- The elbow motor of a robot arm has a long output shaft with a belt pulley on it. The shaft's free end needs a bearing, held in a printed side plate that goes on after the motor.
- Measure from the gear head's face, along the shaft's axis.
- Shaft: 8 mm, ending at 34 mm. Bearing: 8 x 16 x 5 mm, from 29 to 34 mm. Its outer ring begins at 13.4 mm diameter.
- Belt: middle at 15 mm, up to 295 N at motor stall. The pulley's hub, 18 mm across, ends at 28.5 mm.
- Side plate: a pocket, 34.4 x 22.4 mm once printed, with 4 mm corners and its floor at 36 mm. Two M4 screws come through the floor from outside, in holes of 4.3 mm once printed, 12 mm either side of the axis, and reach in 6.5 mm.
- The print may put the pocket 0.1 or 0.2 mm off the shaft.
- 150 a year, dry and indoors.

A bearing seat bored straight into the side plate would force the shaft to follow the print's error. A separate small block can float until the shaft has found its place, and is then screwed tight.

So the block is 34 x 22 mm, about 0.2 mm smaller than its pocket on each side, and 7 mm thick. The screws come from outside, where they can still be reached once the plate is on, and the threads are in the block. There 6.5 mm of M4 engages. But the plate's holes for them print at 4.3 mm, and each about 0.06 mm too near the axis, so they let the block move only about 0.1 mm, where the print may ask for 0.2 mm. They must be drilled out to 4.8 mm before the block goes in.

The belt puts about 295 x 15/31.5 = 140 N on the bearing. Aluminium takes that with the 2 mm of metal left between the seat and each thread. The seat is 5 mm deep with a 2 mm lip behind it, whose 13 mm hole keeps off the turning inner ring.

It is milled in a vise with seat and face in one clamping, then turned over and faced.

The model, in OpenSCAD:

```openscad
// Bearing block. Carries the elbow drive's shaft beyond its pulley.
// z = 0 is the side toward the motor, 29 mm from the gear head's face, and z points back to the head.

$fn = 96;

BEARING_688 = [8, 16, 5];
BLOCK = [34, 22, 7];
BLOCK_R = 4;
BLOCK_PITCH = 24;
BLOCK_RELIEF = 13;
eps = 0.01;

module bearing_seat(size, relief, thick) {
    seat = size[1];
    deep = size[2];
    rotate_extrude()
        polygon([
            [0, eps],
            [seat / 2 + 0.3 + eps, eps],
            [seat / 2, -0.3],
            [seat / 2, -deep],
            [relief / 2, -deep],
            [relief / 2, -thick - eps],
            [0, -thick - eps]
        ]);
}

difference() {
    translate([0, 0, -BLOCK[2]])
        linear_extrude(BLOCK[2])
            offset(r = BLOCK_R)
                square([BLOCK[0] - 2 * BLOCK_R, BLOCK[1] - 2 * BLOCK_R], center = true);

    bearing_seat(BEARING_688, BLOCK_RELIEF, BLOCK[2]);

    for (s = [-1, 1])
        translate([s * BLOCK_PITCH / 2, 0, -BLOCK[2] - eps])
            cylinder(d = 4, h = BLOCK[2] + 2 * eps); // M4
}
```
